An electronics tray of under 1 kg stands upright on four rubber mounts inside a moving robot, and each of two identical brackets (400 a year) holds two of them from a 4 mm aluminium wall. With x measured from the wall's outer face and z from its top edge, the mounts bear at x 54, facing back toward the wall, at z 16 and 76; they are 15 mm across, with M4 studs 5 mm long. A relay on the wall reaches up to z −20, and a motor stands beyond x 64.

The mounts leave 10 mm between their seats and the motor, so the upright must be thin and need no nuts behind it. A 5 mm sheet of 5052 takes the full length of the M4 studs in tapped holes and ends at x 59, 5 mm short of the motor.

The bracket is one laser-cut strip with a single bend. Its foot is welded to the wall between z −17 and −12, above the relay. The upright rises to z 86, 10 mm past the upper hole.

A width of 24 mm gives each 15 mm mount a full seat with 4.5 mm to spare on both sides. The inside bend radius is 6.5 mm, 1.3 times the thickness, and ends well below the lower mount.

The model, in build123d:

```python
"""Tray bracket. Welded on the wall's outer face; it takes two of the tray's rubber mounts.
Here x counts from the robot's middle and z from the ground: the wall's outer face lies at x = 111, its top edge at z = 274"""

from build123d import *

HULL_T = 4
BATTERY, BATTERY_GAP = (182, 280, 212), 2  # the battery pack behind the wall, and the gap beside it
BAY_X = 4  # the pack's middle, off the robot's
RAIL_T = 10
BULKHEAD_X = BATTERY[0] / 2 + BATTERY_GAP + RAIL_T
TRAY_X = 153
TRAY_Z = 320
TRAY_T = 2
MOUNT_H = 10
MOUNT_Z = 30
TRAY_BRACKET_T = 5
TRAY_BRACKET_W = 24
TRAY_BRACKET_Z = 257


def grid(xs, ys):
    return [(x, y) for x in xs for y in ys]


def both(*values):
    return [side * v for v in values for side in (-1, 1)]


def end_face(x, side):
    """The face at x that looks along side * X: across it, then up."""
    return Plane((x, 0, 0), x_dir=(0, side, 0), z_dir=(side, 0, 0))


def on(plane, points):
    return [plane.location * Pos(*p) for p in points]


DOWN = (Align.CENTER, Align.CENTER, Align.MAX)


def outline(corners):
    """A sketch through corners (x, y) or (x, y, radius)."""
    if sum(a[0] * b[1] - b[0] * a[1] for a, b in zip(corners, [*corners[1:], corners[0]])) < 0:
        corners = corners[::-1]
    with BuildSketch() as sketch:
        Polygon(*[c[:2] for c in corners], align=None)
        for x, y, *radius in corners:
            if radius and radius[0]:
                fillet(sketch.vertices().sort_by_distance((x, y, 0))[0], radius[0])
    return sketch.sketch


def folded(line, t, r):
    """The section of a sheet, t thick to the left of line, with bends of inside radius r."""
    points = [Vector(p) for p in line]
    ways = [(b - a).normalized() for a, b in zip(points, points[1:])]
    near, far = [], []
    for p, a, b in zip(points, [ways[0], *ways], [*ways, ways[-1]]):
        turn, q = a.cross(b).Z, p + Vector(-a.Y - b.Y, a.X + b.X) * (t / (1 + a.dot(b)))
        radii = (0, 0) if abs(turn) < 1e-6 else (r + t, r) if turn > 0 else (r, r + t)
        near.append((p.X, p.Y, radii[0]))
        far.append((q.X, q.Y, radii[1]))
    return outline(near + far[::-1])


def drill(places, d, depth):
    with Locations(*places):
        Cylinder(d / 2, depth, align=DOWN, mode=Mode.SUBTRACT)


face = TRAY_X + TRAY_T + MOUNT_H
with BuildPart() as bracket:
    line = [(BAY_X + BULKHEAD_X + HULL_T, TRAY_BRACKET_Z), (face + TRAY_BRACKET_T, TRAY_BRACKET_Z), (face + TRAY_BRACKET_T, TRAY_Z + MOUNT_Z + 10)]
    extrude(Plane.XZ * folded(line, TRAY_BRACKET_T, 6.5), TRAY_BRACKET_W / 2, both=True)
    drill(on(end_face(face, -1), grid([0], [TRAY_Z + z for z in both(MOUNT_Z)])), 4, TRAY_BRACKET_T)

result = bracket.part
```
